- Stands on the floor of a soap pump's chamber (the datum), centres the return spring, cages the inlet ball and ends the stroke.
- Chamber: 11 mm across at the floor, with a 0.25 mm corner radius, and slightly wider above.
- Ball: 4 mm, in a pocket under the floor. It must stop when its top is level with the datum. Soap then flows up past it from a 2.8 mm port.
- Spring: 6.6 mm inside, 8.4 mm outside, lower end at 0.9 mm. It pushes down with 12.5 to 25.5 N.
- Plunger: a hollow rod, 5.8 mm outside and 4.3 mm inside at its end. It must stop at 16.4 mm, and soap must still get into its bore there.
- Hard press: 60 N. Fitting the head: about 100 N, once.
- Always in soap. 200,000 a year.

One HDPE moulding can do all four jobs, as a hollow post on a flange. The flange is 10.5 mm across and 0.9 mm thick. It clears the chamber's wall by 0.2 mm a side, and the spring holds it down.

The post is 6.3 mm across at its foot, which guides the 6.6 mm spring, and 16.4 mm high. Its rim meets the plunger on about 8 mm². A 60 N press gives 7 MPa there and the 100 N of assembly 12 MPa, both well below HDPE's yield.

A bar 1 mm wide crosses the post's bore at floor level and stops the ball, with more room beside it than the port has. A notch across the top, 1.2 mm wide and 2.5 mm deep, lets soap in while the plunger stands on the post.

All faces draw one way, so the mould needs no slides.

The part in OpenSCAD (millimetres):

```openscad
// Spring seat. Origin: the face on the housing's floor. Its post ends the stroke, and backs the stem while the head is pressed on.

$fn = 96;

DRAFT = 0.6;  // degrees
LEAD_IN = 0.2;
WALL = 0.9;
STROKE = 11.5;
BAR_W = 1;
SPRING_L = 27;
CAGE_D = 6.3;
CAGE_FLANGE_D = 10.5;
BAR_H = 2;
NOTCH_W = 1.2;
NOTCH_H = 2.5;
CAGE_H = WALL + SPRING_L - STROKE;
eps = 0.01;

// What draft takes off a radius over this length.
function lean(length, draft = DRAFT) = length * tan(draft);

r = CAGE_D / 2;

module seat() {
    rotate_extrude()
        polygon([
            [r - WALL - 2 * lean(CAGE_H), 0],
            [CAGE_FLANGE_D / 2, 0],
            [CAGE_FLANGE_D / 2, WALL],
            [r - lean(WALL), WALL],
            [r - lean(CAGE_H - LEAD_IN), CAGE_H - LEAD_IN],
            [r - lean(CAGE_H) - LEAD_IN, CAGE_H],
            [r - WALL - lean(CAGE_H), CAGE_H],
        ]);
}

// stops the inlet ball
module bar() {
    linear_extrude(BAR_H)
        square([BAR_W, CAGE_D - WALL], center = true);
}

// lets soap pass while the stem stands on the post
module notch() {
    translate([0, 0, CAGE_H - NOTCH_H])
        linear_extrude(NOTCH_H + eps)
            square([CAGE_D, NOTCH_W], center = true);
}

difference() {
    union() {
        seat();
        bar();
    }
    notch();
}
```
